Heights in mm from the top of a fixed hood, which is also this gear's thrust face.

- Takes torque from a low pinion up to a pinion above the hood, in a small servo.
- Hood: 5.4 across, from −4 to 0, on this gear's axis.
- Driver: 9 teeth, module 0.3, 20°, shift +0.55, centres 6.75, teeth from −2.85 to −1.05. Ratio 4:1.
- Driven: a bronze pinion above the hood, with a seat 3.54 across and 1.35 long. Its foot takes the thrust.
- At the rim: a wheel below reaches −2.65, and a pinion above starts at −1.1. That pinion is 6.42 across, on the driver's axis.
- The gear floats up by as much as 0.25.
- Torque 53 mN·m; greased; 50,000 a year.

The driver sits below the hood's top and the driven pinion above it, so the wheel has to be a bell round the hood.

Its bore is 5.7 mm, 0.15 mm clear of the hood a side. Outside it is 6.6 mm, which leaves 0.24 mm to the neighbouring pinion. The wall between is only 0.45 mm, but 53 mN·m twists it to just 2 MPa. Brass turns cleanly to that wall.

The toothed rim is 1.1 mm thick. With 0.25 mm of float it uses 1.35 of the 1.55 mm between its neighbours, 0.1 mm clear at each end. It has 36 teeth with a shift of −0.55, to suit the driver at 6.75 mm.

The web is 1.2 mm thick against a 1.35 mm seat. The pinion's foot thus stands 0.15 mm below it and takes the thrust. A 3.5 mm bore gives 0.04 mm of press. The bell is turned from bar and then hobbed on its rim.

The model, in build123d:

```python
"""Second wheel. A bell that reaches down round the hood to the first pinion.
z = 0 is the underside of its rim, 2.55 below the hood's top when the gear rests on the hood."""

from collections import namedtuple
from math import acos, cos, pi, radians, sin, tan
from build123d import *

LEAD_IN, BEVEL = 0.3, 0.2  # on seats and sockets; on small parts
Teeth = namedtuple("Teeth", "module count shift topped backlash", defaults=[0.0, 0.015])
PRESSURE_ANGLE, ROOT_FILLET = 20, 0.3
WHEEL2_TEETH = Teeth(0.3, 36, -0.55, backlash=0.025)
PINION2_TEETH = Teeth(0.3, 11, 0.5, 0.03)
BREAK = 0.1  # chamfer on turned edges
Pinion = namedtuple("Pinion", "teeth length seat_d seat_l press mouth")  # press: interference of the seat in its wheel; mouth: chamfer of the bore
PINION2 = Pinion(PINION2_TEETH, 3.85, 3.5, 1.35, 0.04, LEAD_IN)
WHEEL2_T = 1.1
BELL_D, BELL_BORE, BELL_H, BELL_WEB = 6.6, 5.7, 3.9, 1.2
UP = (0, 0, 1)
BASE = (Align.CENTER, Align.CENTER, Align.MIN)


def tip_d(t):
    return t.module * (t.count + 2 + 2 * t.shift) - t.topped


def root_d(t):
    return t.module * (t.count - 2.5 + 2 * t.shift)


def half_pitch(t):
    return 180 / t.count


def gaps(t, closed=0):
    """The tooth gaps of a gear with a tooth on +x; closed: so many are left out on each side of that tooth."""
    alpha, pitch_r = radians(PRESSURE_ANGLE), t.module * t.count / 2
    base_r, root_r, end_r = pitch_r * cos(alpha), root_d(t) / 2, tip_d(t) / 2 + 0.01
    width = t.module * (pi / 2 - 2 * t.shift * tan(alpha)) + t.backlash

    def on_flank(r, side):
        phi = acos(min(base_r / r, 1))
        angle = width / (2 * pitch_r) - tan(alpha) + alpha + tan(phi) - phi
        return (r * cos(angle), side * r * sin(angle))

    with BuildSketch() as gap:
        with BuildLine():
            for side in (-1, 1):
                flank = [on_flank(base_r + (end_r - base_r) * (k / 4) ** 1.5, side) for k in range(5)]
                Line(on_flank(root_r, side), flank[0])
                Spline(*flank)
                Line(flank[-1], (end_r + t.module, 0))
            ThreePointArc(on_flank(root_r, -1), (root_r, 0), on_flank(root_r, 1))
        make_face()
        fillet(gap.vertices().sort_by(Axis.X)[:2], ROOT_FILLET * t.module)
    count = t.count - 2 * closed
    with BuildSketch() as pattern:
        with PolarLocations(0, count, (1 + 2 * closed) * half_pitch(t), 2 * count * half_pitch(t)):
            add(gap.sketch)
    return pattern.sketch


with BuildPart() as gear:
    Cylinder(BELL_D / 2, BELL_H, align=BASE)
    chamfer(gear.edges().sort_by(Axis.Z)[-1], BEVEL)
    Cylinder(tip_d(WHEEL2_TEETH) / 2, WHEEL2_T, align=BASE)
    extrude(gaps(WHEEL2_TEETH), WHEEL2_T, dir=UP, mode=Mode.SUBTRACT)
    Cylinder(BELL_BORE / 2, BELL_H - BELL_WEB, align=BASE, mode=Mode.SUBTRACT)
    with Locations((0, 0, BELL_H)):
        CounterSinkHole(PINION2.seat_d / 2, PINION2.seat_d / 2 + BREAK, counter_sink_angle=90)

result = gear.part
```
